A worn control box needs a closure that opens for service and cannot fall off. The box is 44 mm long, 68 mm wide and 32 mm high, with 2 mm walls, and its two upright front corners are rounded, to 5.5 mm outside and 3.5 mm inside; x runs to the rear from its front face and z up from its bottom. The side walls have grooves 0.8 mm deep, upright for the first 0.3 mm and sloped in at 45° above that, which start at x 6.5, have their floors at z 30.4 and are open at the rear. The rear wall stops at z 23.4, so that opening has to be shut as well. M3 screws come through both side walls at x 40, z 27.3. Wires inside rise to z 30.1, and nothing may stand above the box. There is no working load beyond handling; a battery and a converter warm the inside. One is needed for each of 20 boxes a year.

The closure slides in from the rear, so the grooves hold it down along both sides and two screws only stop it sliding out. PETG suits the warm inside, and at 20 a year it is printed.

The groove floors lie 1.6 mm below the box's top, so the plate is 1.6 mm thick and clears the wires by 0.3 mm. It is 63.6 mm wide, 0.2 mm clear of each wall, with a tongue 0.8 mm deep along each side. It is printed on its top face. The tongues then widen upward at 45° and need no support, and the visible face comes out smooth.

At the rear a 2 mm lip hangs down to z 23.6 and closes the gap above the rear wall. Joined to it at each side is a block 8 mm long and 6 mm wide. Each takes a melted-in M3 insert in a 4 mm hole, with 2 mm of plastic to the front and rear, so the screws can be undone repeatedly without wearing the plastic.

The part in OpenSCAD (millimetres):

```openscad
// Lid.

$fn = 96;

FIT = 0.2;                      // between printed faces that slide together
INSERT_D = 4;
BOX_L = 44;
BOX_W = 68;
BOX_H = 32;
BOX_R = 5.5;
WALL = 2;
LID_T = 1.6;
LID_LIP = 8.4;
LID_TONGUE = 0.8;
LID_SCREW = [40, 27.3];         // x, z

half = BOX_W / 2 - WALL - FIT;
eps = 0.01;

module box_outline(inset) {
    hull() {
        for (side = [-1, 1])
            translate([BOX_R, side * (BOX_W / 2 - BOX_R)])
                circle(BOX_R - inset);
        translate([BOX_R, inset - BOX_W / 2])
            square([BOX_L - BOX_R, BOX_W - 2 * inset]);
    }
}

// The lid's cross-section (y, z) with its two tongues.
module lid_dovetail(play) {
    half = BOX_W / 2 - WALL - play;
    low = BOX_H - LID_T;
    polygon([
        [half + LID_TONGUE, low],
        [half + LID_TONGUE, low + 0.3],
        [half, low + 0.3 + LID_TONGUE],
        [-half, low + 0.3 + LID_TONGUE],
        [-half - LID_TONGUE, low + 0.3],
        [-half - LID_TONGUE, low]
    ]);
}

module lid() {
    difference() {
        union() {
            translate([0, 0, BOX_H - LID_T])
                linear_extrude(LID_T)
                    box_outline(WALL + FIT);
            translate([BOX_R + 1 + FIT, 0, 0])
                rotate([90, 0, 90])
                    linear_extrude(BOX_L - BOX_R - 1 - FIT)
                        lid_dovetail(FIT);

            // lip and two bosses
            translate([0, 0, BOX_H - LID_LIP])
                linear_extrude(LID_LIP - LID_T + eps) {
                    translate([BOX_L - WALL, -half])
                        square([WALL, 2 * half]);
                    for (y = [-half, half - 6])
                        translate([BOX_L - 8, y])
                            square([8, 6]);
                }
        }

        // screw inserts, from the sides inwards
        for (side = [-1, 1])
            translate([LID_SCREW[0], side * half, LID_SCREW[1]])
                rotate([90 * side, 0, 0])
                    translate([0, 0, -eps])
                        cylinder(h = 4.8 + eps, d = INSERT_D);
    }
}

lid();
```
